- Load-bearing core of a robot's serving tray, hidden between a plastic pan and lid that lie 8 mm apart.
- Datum: tray middle; x across, y rearward, mm. The tray is 486 x 416.
- Front: it butts on two uprights at x ±60, y -214. M5 screws come through them with 10 mm to spare.
- Rear, on two of the three trays: a shoulder pin on the centre line ends at y 205, with an M5 thread 9.5 long.
- The third tray has no pin. Gussets 8 thick support it below x ±60, from y -206 to -80. An M3 screw comes up through each into the frame at y -100.
- Pan and lid need M3 fixing points spread over their area.
- A small camera looks down at x 0, y -70.
- Load: 10 kg anywhere, even on an edge. Keep it light.
- 6,000 a year; all three must be the same piece.

The load enters at two uprights and may sit on any edge, so the frame is two lengthwise arms with a cross beam, 24 wide where they meet. The open front and a rear loop leave room for the camera and save mass.

It is cut from 8 mm 6061-T6 plate by laser, then drilled and tapped. The plate fills the space between pan and lid, and is thick enough for M5 threads in its ends, 12 deep.

100 N on a side edge, 171 mm out from the arm, makes 17.1 N m, or 67 MPa in the beam's 24 x 8 root. A rear corner of the pinless tray is worse: if one arm took all the twist, 212 N at 246 mm would make about 200 MPa, still below the alloy's yield.

Twelve M3 threads, six for the lid and six for the pan, spread over arms and beam. The beam reaches x ±212 to hold up the tray's sides.

CAD program (FreeCAD, mm):

```python
"""Tray frame. Two arms and a cross beam. The tongues are screwed to the uprights; on two of the three trays, a pin from the rear upright carries the other end. z = 0 is the tray's top, 3.5 above the frame."""

import math
import FreeCAD as App
import Part
from FreeCAD import Vector

WALL = 3  # from the column's face to the uprights
THIN = 2.5  # the pan's floor
COLUMN_FACE = -205
RAIL_D = 20
RAIL_X = 60
UPRIGHT_Y = COLUMN_FACE - WALL - RAIL_D / 2
UPRIGHT_BACK = UPRIGHT_Y + RAIL_D / 2
TRAY_Y = 6
TRAY_T = 14
FRAME_T, FRAME_ARM = 8, 24
LID_SCREWS = [(s * x, y) for s in (-1, 1) for x, y in ((RAIL_X, -150), (RAIL_X, 150), (200, 0))]
PAN_SCREWS = [(s * x, y) for x, y in ((RAIL_X, -100), (160, 0), (RAIL_X, 110)) for s in (-1, 1)]
Y = Vector(0, 1, 0)
Z = Vector(0, 0, 1)

PAN_FLOOR, PAN_TOP = THIN - TRAY_T, THIN - TRAY_T + FRAME_T
PITCH = {3: 0.5, 4: 0.7, 5: 0.8, 6: 1.0, 8: 1.25}


def both_sides(points):
    return points + [(-x, y) for x, y in points[::-1]]


def rounded(points, r, z):
    """A flat face at height z, with every corner rounded to r."""
    points = [Vector(x, y, z) for x, y in points]
    arcs = []
    for before, corner, after in zip(points[-1:] + points[:-1], points, points[1:] + points[:1]):
        a = (before - corner).normalize()
        b = (after - corner).normalize()
        angle = a.getAngle(b) / 2
        setback = r / math.tan(angle)
        middle = corner + (a + b).normalize() * (r / math.sin(angle) - r)
        arcs.append((corner + a * setback, middle, corner + b * setback))
    edges = []
    for arc, following in zip(arcs, arcs[1:] + arcs[:1]):
        edges.append(Part.Arc(*arc).toShape())
        edges.append(Part.LineSegment(arc[2], following[0]).toShape())
    return Part.Face(Part.Wire(edges))


def holes(points, d, z0, z1):
    return [Part.makeCylinder(d / 2, z1 - z0, Vector(x, y, z0), Z) for x, y in points]


def blind(at, way, d, depth):
    """A drilled hole, with the drill's point beyond it."""
    point = Part.makeCone(d / 2, 0, 0.3 * d, at + way * depth, way)
    return Part.makeCylinder(d / 2, depth, at, way).fuse(point)


def tapped(at, way, d, depth):
    """A blind thread, with the drilled hole beyond it."""
    return Part.makeCylinder(d / 2, depth, at, way).fuse(blind(at, way, d - PITCH[d], depth + 2 * PITCH[d]))


TONGUE_Y, FRAME_END, CROSS_BEAM, TRAY_THREAD = UPRIGHT_BACK - TRAY_Y, 205, 212, 12
FRAME_ENDS = [(-RAIL_X, TONGUE_Y, Y), (RAIL_X, TONGUE_Y, Y), (0, FRAME_END, -Y)]

inner, outer, half = RAIL_X - FRAME_ARM / 2, RAIL_X + FRAME_ARM / 2, FRAME_ARM / 2
frame = rounded(both_sides([(inner, -half), (inner, TONGUE_Y), (outer, TONGUE_Y), (outer, -half), (CROSS_BEAM, -half + 4), (CROSS_BEAM, half - 4), (outer, half), (outer, FRAME_END - 12), (half, FRAME_END)]), 4, PAN_FLOOR).extrude(Z * FRAME_T)
window = rounded(both_sides([(inner, half), (inner, FRAME_END - 2 * half - 4)]), 6, PAN_FLOOR).extrude(Z * FRAME_T)
frame = frame.cut(window)
frame = frame.cut(holes(LID_SCREWS + PAN_SCREWS, 3, PAN_FLOOR, PAN_TOP))
frame = frame.cut([tapped(Vector(x, y, PAN_FLOOR + FRAME_T / 2), way, 5, TRAY_THREAD) for x, y, way in FRAME_ENDS])

result = frame
Part.show(result)
```
